A slope mower's driven wheel needs an axle that carries it on two 6004 bearings (20 x 42 x 12) and takes its torque from a chain wheel. Measured from the outer face of the outer bearing, positive towards the wheel, the bearings lie at 0 to -12 and -30 to -42 mm, with a loose spacer between their inner rings; the chain wheel, two 4.76 mm steel plates of 20.2 mm bore with a 5 mm gap, is centred at -75; the case's back wall is at -86; and a hub of 20 mm bore, with a 6 mm keyway, reaches from 0 to +32. The tyre's centre is at +16 and its radius is 165 mm. It brings 1,350 N upright, 650 N sideways at the ground and 120 N·m. The case is greased, but the wheel end meets rain and mud. We build 1,200 a year.

The axle is weakest where its key seat begins, 4.5 mm beyond the outer bearing: 650 N × 165 mm + 1,350 N × 11.5 mm = 123 N·m, or about 190 MPa in what is left of the 20 mm shaft. With the 120 N·m of torque, 84 MPa in shear, that makes about 240 MPa, which S355, with a yield point of 345 MPa, carries once. But the axle turns, so its bending reverses at each turn, and beside a key seat S355 endures only about 120 MPa of that. In S355 the axle would crack in time under these loads. One of 25 mm would bring the bending down to about 100 MPa, but it fits neither the 6004 bearings nor the hub. The axle is therefore of case-hardened 18CrNiMo7-6. Its core endures about 550 MPa of reversed bending; the key seat's notch, a factor of about 3.1, leaves 175 MPa of that, and the hard case, which lies in compression, raises it by at least half, to about 260 MPa. The steady torque takes 13% off, so about 225 MPa is left to bear the 190 MPa. With only 0.18% carbon, this steel can still be welded to the chain wheel's plates, if it is first warmed to 150 °C, which C45 should not be.

It is turned from bar, and its key seat is milled before it is case-hardened, 0.8 mm deep. Paste keeps the case off the thread, the collar and all that lies inward of it, where the plates are welded on. The journal and the hub's seat are ground last. A 25 mm collar between the chain wheel and the inner bearing locates both. The journal is 20.01 mm, so the inner rings press on; beyond them it drops to 19.98 mm, so the hub slides on.

The outer end stops 1 mm short of the hub's. An M8 screw in its tapped end, with a washer, therefore clamps hub, inner rings and spacer against the collar. A milled seat for a 6 x 25 mm key carries the torque, and the screw only holds the stack together. The inner end stands 0.5 mm past the plates, and a 0.5 mm chamfer would take off that whole edge and leave the weld hardly any depth. The chamfer at this end is therefore 2.5 mm, so that it reaches 2 mm into the plate and leaves a groove to weld in. Half the torque, 6,000 N at the shaft's surface, is then about 50 MPa in the weld.

The model, in CadQuery, shows the axle at its ground size, before the plates are welded on.

```python
"""Wheel axle, along z, which points to the wheel. The outer bearing's outer face, the brief's datum, is at z = -4."""
# 18CrNiMo7-6, case-hardened 0.8 deep, but not in the thread nor from the collar inward

import cadquery as cq

T5 = 4.76
BEARINGS = {6003: (17, 35, 10, 22.8), 6004: (20, 42, 12, 28.2), 6009: (45, 75, 16, 54), 6200: (10, 30, 9, 16.4), 6206: (30, 62, 16, 40)}  # bore, outside, width, inner ring
KEYWAY = {5: (3, 2.3), 6: (3.5, 2.8), 8: (4, 3.3)}
LINK_GROOVE = 5
CHAIN_X = -79
AXLE_SEATS, HUB_X, HUB_END = (-46, -16), -4, 28  # 6004
HUB_KEY = (20, 6, 25, 13)


def journal(bearing):
    """The radius of its shaft, k5."""
    return BEARINGS[bearing][0] / 2 + 0.005


def key_seat(d, width, length, z):
    return (
        cq.Workplane("YZ", origin=(d / 2 - KEYWAY[width][0], 0, z))
        .slot2D(length, width, 90)
        .extrude(width)
    )


cheek = LINK_GROOVE / 2 + T5
axle = (
    cq.Workplane("XZ")
    .polyline([
        (0, CHAIN_X - cheek - 0.5),
        (10, CHAIN_X - cheek - 0.5),
        (10, CHAIN_X + cheek),
        (12.5, CHAIN_X + cheek),
        (12.5, AXLE_SEATS[0]),
        (journal(6004), AXLE_SEATS[0]),
        (journal(6004), HUB_X - 1),
        (9.99, HUB_X),
        (9.99, HUB_END - 1),
        (0, HUB_END - 1),
    ])
    .close()
    .revolve(360, (0, 0), (0, 1))
    .faces(">Z").edges().chamfer(0.5)
    .faces("<Z").edges().chamfer(2.5)  # the groove for the weld
    .faces(">Z").workplane(origin=(0, 0, 0)).hole(8, 24)
    .cut(key_seat(*HUB_KEY))
)

result = axle
```
